This is the spine of a table tennis robot's ball column. Measure from the pickup wheel's axis at the panel's back face: x to the right seen from the front, y up, z forward. Balls of 40 to 40.6 mm, centres at z = 36, circle the axis at 40 mm radius, rise at x = 40 from y = 0 to 45, and swing over to x = 0 by y = 134. From y = 311 the head unit turns them forward on a 36 mm radius, and they leave at y = 347, z = 72. The panel hangs on two M6 studs at x = ±108, y = 78, whose seats lie 15.7 behind it; it must drop over them from above. Two 2.9 tapping screws at x = 0, y = 332 and 360 hold the 0.6 kg head unit, where a user may push with 20 N, 270 above the studs. An 18 mm round socket sits at (0, 183), facing backward, and a flat three-core lead must pass up behind the balls. The feed unit, of 50 mm radius round the axis and 20 round its motor at (-49, 55), comes in from behind: its case ends at z = 14.5, the pickup's shaft at 34 and the motor, with its terminals, at 51. It is held by three 2.9 tapping screws. A leaf spring, screwed on at (68.5, -24.5), keeps the balls that the pickup's fingers have lifted from falling back; a microswitch at (-20, 82) senses them; and the head's lead leaves backward through a strain relief bush at (0, 250). A snap-on front cover closes the column. 5,000 a year.

The panel guides the balls and is also the beam that carries the head. Both jobs fall to two channel walls, 43 apart and 44 high, which follow the balls' path upward and run on past their turn to the top at y = 373. The push gives 20 x 0.27 = 5.4 N m at the studs, so two ribs behind the panel and a 12 mm deep rib along its cross flange help the walls.

Balls roll on two rails, about 29 apart and 21 high, which leave room behind them for the lead; pairs of pegs hold it on edge. The slots for the studs are open at the bottom and walled out to the seats 15.7 behind. A collar surrounds the socket.

With so many bosses, walls and slots in one piece, injection moulding in ABS is the obvious process at this volume. The plate is 2.5 thick. Channel, rails and most posts point forward with 0.6 degrees of draft, so they come out of one mould half without slides.

The model, in build123d:

```python
"""Back panel."""

import math
from build123d import *

WALL = 2.5
DRAFT = 1
RIB_DRAFT = 0.6
BOSS_D = 6
PILOT = {2.9: 2.3, 3.5: 2.8, 4.2: 3.3}  # cored holes for tapping screws
CLEAR = {2: 2.2, 2.5: 2.8, 2.9: 3.2, 3: 3.2, 4: 4.3, 4.2: 4.5}
CHANNEL = 21.5  # half the clear width
FEED_Z = 72
PICKUP_R = 40  # circle of the balls' centres round the pickup wheel
CURVE_START = 45  # above the feed axis, the channel swings over to the middle
CURVE_R = 60
CURVE_ANGLE = math.degrees(math.acos(1 - PICKUP_R / (2 * CURVE_R)))
CURVE_END = CURVE_START + 2 * CURVE_R * math.sin(math.radians(CURVE_ANGLE))
STUD_X, STUD_Z = 108, 150
SEAT_Y = 51.7  # where the body's flange bears on the bucket
BACK_Y = 36
COVER_EDGE = [(80, -10), (80, 70), (34.5, 135), (30, 316)]  # right edge of the clear cover
COVER_WALL = 3
COVER_RIB_T = 1.8
SNAPS_Y = (25, 260)
SNAP = (10, 4, 0.8)  # width, reach behind the panel, barb
PANEL_MARGIN = 3.4
PANEL_RIM = 8
PANEL_TOP = 373
PANEL_NECK = 30.3
CHANNEL_H = BACK_Y + 8
CHANNEL_T = 2.6
RAIL = (14.5, 2, 21.2)  # the ball rolls on two rails: half gauge, thickness, height
RAIL_START, RAIL_RAMP = 23, (17, 19)  # angle round the upper curve; height and slope of the rails' ramp there
KEEL_T, KEEL_END = 2, 12  # below them it rolls on one rib, level with the feed unit's face, as far as this angle
RING_START = 185  # angle at which the wall round the pickup wheel begins
FLANGE = (120, 32)  # half length and height of the cross flange
FLANGE_RIB = (2.2, 12)  # thickness and height
SPINE = (22.5, 93, 308, 7)  # two ribs behind the channel walls: half gauge, ends, height
GUIDE_SCREWS = [(0, 332), (0, 360)]
GUIDE_BOSS_H = 10
WIRE_ANGLE, WIRE_WAY = 45, (9, 10)  # a hole at the foot of the left wall, round the upper curve, passes the plugs: width, height
LEAD_HOLE = (0, 250)
BUSH_D = 8
BUSH_FLATS = 7.3
BUSH_PANEL = 1.6
BUSH_HEAD = 11
CORE_D = 1.3
DUCT_X, DUCT_PEGS, DUCT_PEG = 7, (270, 305), (3, 11)  # pairs of pegs hold the servo's lead on edge behind the balls: diameter, height
SOCKET_AT = (0, 183)
SOCKET_D, SOCKET_L = 18, 15  # DIN 41524, five pins on a half circle of 7
BOARD_Z = 5
BOARD_HOLES = [(-8.5, 17), (8.5, -17)]
MESHES = [(0.8, 72, 150), (0.7, 60, 120), (0.5, 60, 115)]  # from the main gear to the motor: module, the wheel's teeth, direction of its pinion
PINION_TEETH = 12
CAP_Z = BACK_Y - CHANNEL  # the cap's face is the pickup's rear wall
CAP_R = (50, 20)  # round the main gear and round the motor
PLATE_SCREWS = [(56, 225), (56, 315), (84.5, 113)]
PLATE_BOSS_H = 11
VALVE_AT, VALVE_LEAN, VALVE_Z = (68.5, -24.5), 22, 36  # the leaf springs back under each ball 6 before the finger leaves it
VALVE_T = 0.3
VALVE_W = 14
VALVE_OFFSET = 5.5
VALVE_RISE = 2.5
VALVE_FENCE = (-6, 7)  # a wall along the leaf's back sets its lean and takes its bending
VALVE_NOTCH = (-4, 42)  # ends above the balls' middle, so the wall still guides them
SENSOR_ANGLE, ROLLER_ANGLE = 33, 28  # of its case and its roller, round the upper curve: halfway between the places where the balls stop
SENSOR_CASE = (19.8, 10.2, 6.4)
SENSOR_HOLES = 9.5
SENSOR_STANDOFF = 14.3  # from its holes to the channel: a ball presses the roller in by 2.4; it switches at 2 and bottoms at 2.8
SENSOR_SET = 1.3  # each way in its slots, to set that with a ball in the channel
PEDESTAL, PEDESTAL_T = (19, 12.5), 1.8
ROLLER_NOTCH = 7
PRESSER = (7, 16.9)  # a springy blade before the wall presses each ball on the roller with about 1.4 N: width, distance from the path


def tan(angle):
    return math.tan(math.radians(angle))


def polar(radius, angle, centre=(0, 0)):
    return centre[0] + radius * math.cos(math.radians(angle)), centre[1] + radius * math.sin(math.radians(angle))


def both_sides(half):
    """A whole outline from its right half."""
    return [*half, *((-p[0], *p[1:]) for p in reversed(half) if p[0])]


def drafted(sketch, start, end, angle=DRAFT, on=Plane.XY):
    """The sketch at the height start, drawn in by the draft angle toward the height end."""
    solids = []
    for face in sketch.faces():
        with BuildPart() as body:
            extrude(face, abs(end - start), dir=(0, 0, end - start))
            if angle:
                draft(body.faces().filter_by(lambda f: abs(f.normal_at().Z) < 0.5), Plane.XY, angle if end > start else -angle)
        solids.append(body.part.solid().moved(on.location * Pos(0, 0, start)))
    return Part(solids)


def posts(places, diameter, start, end, angle=RIB_DRAFT, on=Plane.XY):
    with BuildSketch() as circles:
        with Locations(*places):
            Circle(diameter / 2)
    return drafted(circles.sketch, start, end, angle, on)


def pins(places, diameter, start, end, on=Plane.XY):
    return posts(places, diameter, start, end, 0, on)


def cored(places, diameter, mouth, end, on=Plane.XY):
    """Holes that open toward their mouth and have this diameter halfway down."""
    return posts(places, diameter + abs(end - mouth) * tan(RIB_DRAFT), mouth, end, RIB_DRAFT, on)


def outline(corners, radii=0):
    """A polygon with rounded corners: one radius for all, or one for each."""
    anticlockwise = sum(a[0] * b[1] - a[1] * b[0] for a, b in zip(corners, [*corners[1:], corners[0]])) > 0
    with BuildSketch() as shape:
        Polygon(*(corners if anticlockwise else corners[::-1]), align=None)
        for corner, radius in zip(corners, radii if isinstance(radii, (list, tuple)) else [radii] * len(corners)):
            if radius:
                fillet(shape.vertices().sort_by_distance((*corner, 0))[0], radius)
    return shape.sketch


def oblong(x0, x1, y0, y1, radius=0):
    return outline([(x0, y0), (x1, y0), (x1, y1), (x0, y1)], radius)


def teardrop(first, first_r, second, second_r):
    """Two circles and the tangents between them."""
    way = math.degrees(math.atan2(second[1] - first[1], second[0] - first[0]))
    spread = math.degrees(math.acos((first_r - second_r) / math.dist(first, second)))
    with BuildSketch() as shape:
        with BuildLine():
            near = ThreePointArc(*(polar(first_r, way + a, first) for a in (spread, 180, -spread)))
            far = ThreePointArc(*(polar(second_r, way + a, second) for a in (-spread, 0, spread)))
            Line(near @ 1, far @ 0)
            Line(far @ 1, near @ 0)
        make_face()
    return shape.sketch


def band(left, right, low, high, ring=False):
    """A strip beside the ball's path, from low to high: left and right are measured from the path. With ring it begins round the pickup wheel."""
    first, second = (PICKUP_R - CURVE_R, CURVE_START), (CURVE_R, CURVE_END)
    with BuildSketch() as strip:
        with BuildLine():
            ends = []
            for side in (left, right):
                start = (PICKUP_R + side, low)
                if ring:
                    start = ThreePointArc(*(polar(PICKUP_R + side, a) for a in (RING_START, 270, 360))) @ 0
                Line((PICKUP_R + side, low), (PICKUP_R + side, CURVE_START))
                ThreePointArc(*(polar(CURVE_R + side, a, first) for a in (0, CURVE_ANGLE / 2, CURVE_ANGLE)))
                ThreePointArc(*(polar(CURVE_R - side, 180 + a, second) for a in (CURVE_ANGLE, CURVE_ANGLE / 2, 0)))
                Line((side, CURVE_END), (side, high))
                ends.append(start)
            Line(*ends)
            Line((left, high), (right, high))
        make_face()
    return strip.sketch


def feed_axes():
    """Main gear, second and first transfer gear, motor."""
    places = [(0, 0)]
    for module, teeth, way in MESHES:
        places.append(polar(module * (teeth + PINION_TEETH) / 2, way, places[-1]))
    return places


def gearbox_outline(grown):
    return teardrop((0, 0), CAP_R[0] + grown, feed_axes()[-1], CAP_R[1] + grown)


def cover_edge(grown, low=0, high=0):
    """The right edge of the clear cover, moved out by grown and lengthened at its ends."""
    foot, hip, waist, top = COVER_EDGE
    return [(foot[0] + grown, foot[1] - low), (hip[0] + grown, hip[1] + 0.32 * grown), (waist[0] + grown, waist[1] + 0.32 * grown), (top[0] + grown, top[1] + high)]


def cover_outline(grown, low=0, high=0):
    return outline(both_sides(cover_edge(grown, low, high)), [0, 25 + grown, 40 - grown, 0, 0, 40 - grown, 25 + grown, 0])


def snap_places():
    """On the cover's outer face, x pointing outward."""
    foot, hip, waist, top = COVER_EDGE
    slope = (waist[0] - top[0]) / (top[1] - waist[1])
    right = [(foot[0], SNAPS_Y[0], 0), (top[0] + slope * (top[1] - SNAPS_Y[1]), SNAPS_Y[1], math.degrees(math.atan(slope)))]
    return [Location((s * x, y, 0), (0, 0, lean if s > 0 else 180 - lean)) for x, y, lean in right for s in (1, -1)]


def on_curve(angle):
    """On the path, so far round its upper curve from the top: x down the path, y toward its right wall."""
    return Location((*polar(CURVE_R, 180 + angle, (CURVE_R, CURVE_END)), 0), (0, 0, angle - 90))


def across_curve(angle, height, kept):
    """A plane that cuts ribs off at this place; kept points into what stays."""
    return Plane(on_curve(angle) * Plane((0, 0, height), z_dir=kept).location)


SENSOR_BASE = on_curve(SENSOR_ANGLE) * Pos(0, -CHANNEL - SENSOR_STANDOFF)
SENSOR_SEAT = BACK_Y - SENSOR_CASE[2] / 2
SENSOR_SCREWS = [(s * SENSOR_HOLES / 2, 0) for s in (-1, 1)]
VALVE_PLACE = Location((*VALVE_AT, 0), (0, 0, 90 + VALVE_LEAN))
BOARD_SCREWS = [(SOCKET_AT[0] + x, SOCKET_AT[1] + y) for x, y in BOARD_HOLES]
STAND_OFF = BACK_Y - SEAT_Y


def pedestal(inset, start, end):
    return drafted(oblong(inset - PEDESTAL[0] / 2, PEDESTAL[0] / 2 - inset, inset - PEDESTAL[1] / 2, PEDESTAL[1] / 2 - inset, 3 - inset), start, end, RIB_DRAFT).moved(SENSOR_BASE)


def wire_way():
    """Cored from behind, through the plate."""
    width, height = WIRE_WAY
    return drafted(oblong(-width / 2, width / 2, -CHANNEL - CHANNEL_T - 2.2, 2 - CHANNEL), 0, height, 3).moved(on_curve(WIRE_ANGLE))


def ball_rails():
    (gauge, thick, height), (low, slope) = RAIL, RAIL_RAMP
    with BuildPart() as rails:
        for left, right in ((gauge - 0.2, gauge + thick), (-gauge - thick, 0.2 - gauge)):
            add(drafted(band(left, right, 0, COVER_EDGE[-1][1]), WALL, height, RIB_DRAFT))
        split(bisect_by=across_curve(RAIL_START, 0, (-1, 0, -tan(DRAFT))))
        split(bisect_by=across_curve(RAIL_START, low, (-tan(slope), 0, -1)))
    with BuildPart() as keel:
        add(drafted(band(-KEEL_T / 2, KEEL_T / 2, 0, COVER_EDGE[-1][1]), WALL, CAP_Z - 0.1, RIB_DRAFT))
        split(bisect_by=across_curve(KEEL_END, 0, (1, 0, -tan(DRAFT))))
    return [rails.part, keel.part]


stud_y, (flange_x, flange_h) = STUD_Z - FEED_Z, FLANGE
foot, top = cover_edge(PANEL_MARGIN)[0], COVER_EDGE[-1][1]
ring_r = PICKUP_R + CHANNEL + CHANNEL_T + 0.5
corner = (foot[0] - 2, VALVE_AT[1] - 7)
wall_in = CHANNEL - 0.3
with BuildPart() as panel:
    with BuildSketch():  # back plate
        add(cover_outline(PANEL_MARGIN))
        add(oblong(-PANEL_NECK, PANEL_NECK, top - 5, PANEL_TOP + 1, 2))
        Circle(ring_r)
        tangent = -math.degrees(math.acos(ring_r / math.hypot(*corner)) - math.atan2(corner[1], corner[0]))
        add(outline(both_sides([polar(ring_r, tangent), corner, foot]), [0, 8, 0, 0, 8, 0]))
        add(oblong(-flange_x, flange_x, stud_y - flange_h / 2, stud_y + flange_h / 2, 4))
    extrude(amount=WALL)
    add(drafted(cover_outline(PANEL_MARGIN), WALL, PANEL_RIM))  # rim round the clear cover
    add(drafted(cover_outline(PANEL_MARGIN - 1.9, 5, 5), PANEL_RIM, WALL), mode=Mode.SUBTRACT)
    add(drafted(band(wall_in, wall_in + CHANNEL_T, 0, PANEL_TOP, ring=True), WALL, CHANNEL_H, RIB_DRAFT))  # channel walls
    add(drafted(band(-wall_in - CHANNEL_T, -wall_in, CURVE_START - 10, PANEL_TOP), WALL, CHANNEL_H, RIB_DRAFT))
    add(ball_rails())
    add(drafted(gearbox_outline(0.4 + CHANNEL_H * tan(DRAFT)), CHANNEL_H, 0), mode=Mode.SUBTRACT)  # window for the feed unit
    notch = outline([*((y, VALVE_Z + 2) for y in VALVE_NOTCH), (VALVE_NOTCH[1] + 1, CHANNEL_H), (VALVE_NOTCH[0] - 1, CHANNEL_H)], [2, 2, 0, 0])
    add(drafted(notch, PICKUP_R + CHANNEL - 3, PICKUP_R + CHANNEL + 4, 0, Plane.YZ), mode=Mode.SUBTRACT)
    notch = outline(both_sides([(ROLLER_NOTCH / 2, BACK_Y - 4), (ROLLER_NOTCH / 2 + 0.5, CHANNEL_H)]), [2.5, 0, 0, 2.5])
    add(drafted(notch, CHANNEL - 2, CHANNEL + 5, 0, Plane.XZ).moved(on_curve(ROLLER_ANGLE)), mode=Mode.SUBTRACT)
    blade, face = PRESSER
    add(drafted(oblong(-blade / 2, blade / 2, face, face + CHANNEL_T, 1), WALL, BACK_Y + 4, RIB_DRAFT).moved(on_curve(ROLLER_ANGLE)))
    add(posts([(DUCT_X + side * (CORE_D + DUCT_PEG[0]) / 2, y) for side in (-1, 1) for y in DUCT_PEGS], DUCT_PEG[0], WALL, DUCT_PEG[1]))
    add(wire_way(), mode=Mode.SUBTRACT)
    add(pedestal(0, WALL, SENSOR_SEAT))  # the sensor's screws come from behind, through two slots
    add(pedestal(PEDESTAL_T, 0, SENSOR_SEAT - WALL), mode=Mode.SUBTRACT)
    with BuildSketch(Plane(SENSOR_BASE).offset(SENSOR_SEAT)):
        with Locations(*SENSOR_SCREWS):
            SlotCenterToCenter(2 * SENSOR_SET, CLEAR[2], rotation=90)
    extrude(amount=-WALL, mode=Mode.SUBTRACT)
    back = -VALVE_OFFSET - VALVE_T + (VALVE_Z - WALL) * tan(RIB_DRAFT)
    add(posts([VALVE_AT], BOSS_D + 1.4, WALL, VALVE_Z))  # the check valve's post, cored from behind, with its web and fence
    add(drafted(oblong(-CHANNEL_T / 2, CHANNEL_T / 2, back - 1, 0), WALL, VALVE_Z - 1, RIB_DRAFT).moved(VALVE_PLACE))
    add(drafted(oblong(*VALVE_FENCE, back - CHANNEL_T - 0.2, back, 1), WALL, VALVE_Z + VALVE_RISE + VALVE_W, RIB_DRAFT).moved(VALVE_PLACE))
    add(posts([VALVE_AT], 4, 0, VALVE_Z - 10), mode=Mode.SUBTRACT)
    add(cored([VALVE_AT], PILOT[2.9], VALVE_Z, VALVE_Z - 10), mode=Mode.SUBTRACT)
    add(drafted(outline([(top, 1), (top, 0), (PANEL_TOP - 6, -(PANEL_TOP - 6 - top) * tan(RIB_DRAFT)), (PANEL_TOP - 6, 1)]), -5, 5, 0, Plane.YZ))  # seat for the upper guide's leaning wall
    for places, height in (([polar(*p) for p in PLATE_SCREWS], PLATE_BOSS_H), (GUIDE_SCREWS, GUIDE_BOSS_H)):
        add(posts(places, BOSS_D, WALL, height))
        add(cored(places, PILOT[2.9], height, -1), mode=Mode.SUBTRACT)
    add(posts(BOARD_SCREWS, BOSS_D, WALL, BOARD_Z))
    add(posts(BOARD_SCREWS, BOSS_D, 0, -5.5))
    add(cored(BOARD_SCREWS, PILOT[2.9], BOARD_Z, -3.6), mode=Mode.SUBTRACT)
    add(posts([SOCKET_AT], SOCKET_D + 4.6, 0, BOARD_Z - SOCKET_L))  # collar round the socket
    add(posts([SOCKET_AT], SOCKET_D + 0.6, BOARD_Z - SOCKET_L, WALL), mode=Mode.SUBTRACT)
    add(pins([LEAD_HOLE], BUSH_HEAD + 1, WALL, BUSH_PANEL), mode=Mode.SUBTRACT)
    with BuildSketch():  # hole with two flats for the strain relief bush
        with Locations(LEAD_HOLE):
            Circle(BUSH_D / 2)
            Rectangle(BUSH_D + 1, BUSH_FLATS, mode=Mode.INTERSECT)
    extrude(amount=WALL, mode=Mode.SUBTRACT)
    for place in snap_places():
        add(drafted(oblong(-COVER_WALL - 1.3, 0.1, -SNAP[0] / 2 - 0.4, SNAP[0] / 2 + 0.4), 0, WALL, 0).moved(place), mode=Mode.SUBTRACT)
    edge = stud_y + flange_h / 2 - 0.4
    add(drafted(oblong(4 - flange_x, flange_x - 4, edge - FLANGE_RIB[0], edge), 0, -FLANGE_RIB[1], RIB_DRAFT))  # rib along the flange
    for side in (-1, 1):  # slots for the studs, walled out to the bucket's seats, and ribs up the column
        x, low = side * STUD_X, stud_y - flange_h / 2
        add(drafted(outline([(x - 6, low), (x + 6, low), (x + 6, stud_y + 6), (x - 6, stud_y + 6)], [0, 0, 5.5, 5.5]), 0, STAND_OFF, RIB_DRAFT))
        slot = outline([(x - 3.6, low - 2), (x + 3.6, low - 2), (x + 3.6, stud_y + 3.6), (x - 3.6, stud_y + 3.6)], [0, 0, 3, 3])
        add(drafted(slot, STAND_OFF, WALL, RIB_DRAFT), mode=Mode.SUBTRACT)
        add(drafted(oblong(side * SPINE[0] - COVER_RIB_T / 2, side * SPINE[0] + COVER_RIB_T / 2, *SPINE[1:3]), 0, -SPINE[3]))

result = panel.part
```
